Inside a hydraulic rotary drive, a rectangular PTFE frame seals the fixed wall between two oil chambers. The frame needs something inside it that pushes all four of its sides outward.

- The frame's opening, measured from its centre, is 14.95 mm by 43 mm, with 2.5 mm corner radii.
- Frame and insert stand between two flat blocks, 6.05 mm apart.
- The frame must be pressed outward with no oil pressure, and harder as pressure rises.
- Pressure reaches 210 bar and may come from either side, in mineral oil.
- Nothing moves here except as the frame wears.
- The insert is pressed into the frame by hand, then both slide in between the blocks together.
- Yearly need: six.

A solid block of nitrile rubber does this without any other spring. I cut it from 5 mm sheet, so its shape is one outline with square edges.

The outline is the frame's opening made 0.4 mm larger on every side: 15.75 by 43.8 mm, with 2.9 mm corner radii. Pushed into place, the block loads all four sides at once, corners included.

It is thinner than the 6.05 mm between the blocks on purpose. Rubber changes shape but hardly changes volume. The block takes up about 15.75 × 43.8 × 5 = 3,450 mm³ of the 14.95 × 43 × 6.05 = 3,890 mm³ available, so it can be squeezed in without jamming. Squeezed in, it thickens to about 3,450 / (14.95 × 43) = 5.4 mm. The remaining 0.7 mm also lets oil act on its broad face. That pressure flattens the block against the far wall and spreads it harder against the frame.

The model, in CadQuery:

```python
"""Base abutment cushion. The origin lies on the drive's axis: the frame's centre is at x = 55.975, y = 0, and the sheet's thickness runs from z = 0 up."""

import math
import cadquery as cq

HUB = 92
BORE = 132
WIDTH = 48
SEAL_T = 6
SEAL_H = 2.5
CUSHION_T = 5
CUSHION_SQUEEZE = 0.4


def seal_tip():
    """Both edges of a seal's face bear on the bore."""
    return round(math.sqrt(BORE**2 - SEAL_T**2) / 2 + 0.02, 2)


def seal_window(grow=0):
    return (
        cq.Sketch()
        .push([((seal_tip() + HUB / 2) / 2, 0)])
        .rect(seal_tip() - HUB / 2 - 2 * (SEAL_H - grow), WIDTH - 2 * (SEAL_H - grow))
        .reset()
        .vertices()
        .fillet(SEAL_H + grow)
    )


cushion = cq.Workplane("XY").placeSketch(seal_window(CUSHION_SQUEEZE)).extrude(CUSHION_T)

result = cushion
```
